- One of six hinged vanes on a water turbine that drives a pool cleaner. Water opens it on one side; the chamber wall folds it on the other.
- Datum: the rotor axis. The hinge sockets lie on a 15.5 mm radius, 49.4 mm long, open on one side for a swing of 59°.
- Each socket tapers from 7.9 to 6.9 mm in diameter. The vane slides in endways from the wide end.
- Chamber: wall 43 mm from the axis in front, 33 mm behind, floor 44 mm below, at least 50 mm wide. The roof is an arch of 38 mm radius, centred 5 mm ahead of the axis.
- Torque: 0.08 N m rated, 0.16 N m peak; at worst one vane takes it all. 420 rpm.
- Chlorinated water with sand and leaves.
- 120,000 a year.

The chamber sets the reach. A curved vane with a 26 mm chord sweeps 42 mm from the axis when open, 1 mm short of the front wall. Folded, it lies round the hub at 32 mm and passes the rear wall at 33 mm. The 8.3 mm arch lets it wrap the hub and makes a cup for the water.

It is moulded in PP, whose density is close to water's, so the flow moves it rather than its weight. The root is a bead tapering from 7.6 to 6.6 mm, with 0.3 mm of play in the socket all along. The same taper releases it from the mould. A groove in the bead's back keeps it from being a thick lump, and a small bead stiffens the tip.

At peak torque one vane takes 0.16 N m / 28 mm = 5.7 N. On a 13 mm lever, even with the thin end's 1.5 mm all along, that is about 4 MPa.

The part in CadQuery (millimetres):

```python
"""Vane. The root bead lies on z; folded, the vane reaches along y and arches toward +x. It thins toward -z, the end that goes in first.
A groove cores the bead's back."""

import math
import cadquery as cq

DRAFT = 0.6
LEAN = math.tan(math.radians(DRAFT))
VANE_L = 49.4
VANE_T = 2.5
VANE_CHORD = 26
VANE_ARCH = 8.3
BEAD_D = 7.6
TIP_D = 3.7
VANE_R = VANE_CHORD ** 2 / (8 * VANE_ARCH) + VANE_ARCH / 2
VANE_ROOT = 90 - 2 * math.degrees(math.atan(2 * VANE_ARCH / VANE_CHORD))  # the folded vane's stem, from the radius


def polar(r, degrees, about=(0, 0)):
    return about[0] + r * math.cos(math.radians(degrees)), about[1] + r * math.sin(math.radians(degrees))


centre, half, ends = (VANE_ARCH - VANE_R, VANE_CHORD / 2), 90 - VANE_ROOT, ((VANE_L / 2, 0), (-VANE_L / 2, LEAN * VANE_L))


def arch(z, less):
    outer, inner = VANE_R + VANE_T / 2 - less, VANE_R - VANE_T / 2 + less
    a, b, c = [polar(outer, angle, centre) for angle in (-half, 0, half)]
    d, e, f = [polar(inner, angle, centre) for angle in (half, 0, -half)]
    return (
        cq.Sketch()
        .arc(a, b, c)
        .segment(c, d)
        .arc(d, e, f)
        .segment(f, a)
        .assemble()
        .moved(cq.Location(cq.Vector(0, 0, z)))
    )


def groove(z, less):
    u0, u1 = -BEAD_D, 0.6 + less
    return (
        cq.Sketch()
        .push([((u0 + u1) / 2, 0)])
        .rect(u1 - u0, 2 * (1 + less))
        .reset()
        .vertices()
        .fillet(0.9)
        .reset()
        .moved(cq.Location(cq.Vector(0, 0, z)))
    )


vane = cq.Workplane("XY").placeSketch(*[arch(z, less) for z, less in ends]).loft()
for d, y in ((BEAD_D, 0), (TIP_D, VANE_CHORD)):
    bead = cq.Solid.makeCone(d / 2 - LEAN * VANE_L, d / 2, VANE_L, pnt=cq.Vector(0, y, -VANE_L / 2))
    vane = vane.union(cq.Workplane(obj=bead))
vane = vane.cut(
    cq.Workplane("XY")
    .placeSketch(*[groove(z, less) for z, less in ends])
    .loft()
    .rotate((0, 0, 0), (0, 0, 1), VANE_ROOT)
)

result = vane
```
